Users open this cover to reach the batteries of an outdoor rover, so it must come off with one hand tool and go back rainproof.

It closes a box 364 mm long and 276 mm wide; its centre is the datum. The box has ten M5 nuts under its rim: four along each long side, at x ±52.5 and ±157.5, y ±126, and one at each end, at x ±170. Steel stops of 2 mm set the height above the rim. The screws are M5 button heads with an O-ring under the head, which keeps rain out of the screw holes.

A 3 mm foam sheet is glued under the lid as seal and insulation. The top of a metal battery clamp lies 5 mm below the lid's underside. Someone leaning on the middle with 200 N must not press the foam against it. Payload rails stand on both sides, 280 mm apart. Fifty a year.

Leaning on the lid sets its thickness. Below the foam there are 2 mm to spare. A plate held along the screw lines, 340 × 252 mm, sags about 1 mm under 200 N if it is 3 mm of aluminium. At 2 mm thick it would sag some 3.5 mm and touch the clamp. So it is 3 mm 5052 sheet.

A flat plate is enough. The stops fix the foam's squeeze at each screw, and folded edges would only take up the narrow space beside the rails. The laser cuts outline and holes together, and powder coating finishes it.

The plate measures 366 × 274 mm with 4 mm corners. It reaches 1 mm past the box at each end and stays 3 mm clear of each rail. Ten 5.5 mm holes let the screws find their nuts without forcing.

The model, in CadQuery:

```python
"""Battery lid."""

import cadquery as cq

CLEAR = {3: 3.4, 4: 4.5, 5: 5.5, 6: 6.6, 8: 9, 10: 11}
RAIL_W = 40
RAIL_Y = 160
BOX_L = 364
BOX_PLAY = 2
BOX_W = 2 * (RAIL_Y - BOX_PLAY) - RAIL_W
LID_T = 3
LID_EDGE = 12
LID_PITCH = 105
LID_SCREWS = [((k - 1.5) * LID_PITCH, s * (BOX_W / 2 - LID_EDGE)) for s in (-1, 1) for k in range(4)] + [
    (s * (BOX_L / 2 - LID_EDGE), 0) for s in (-1, 1)]

result = (
    cq.Workplane("XY")
    .box(BOX_L + 2, BOX_W - 2, LID_T, centered=(True, True, False))
    .edges("|Z")
    .fillet(4)
    .faces(">Z")
    .workplane(origin=(0, 0, LID_T))
    .pushPoints(LID_SCREWS)
    .hole(CLEAR[5])
)
```
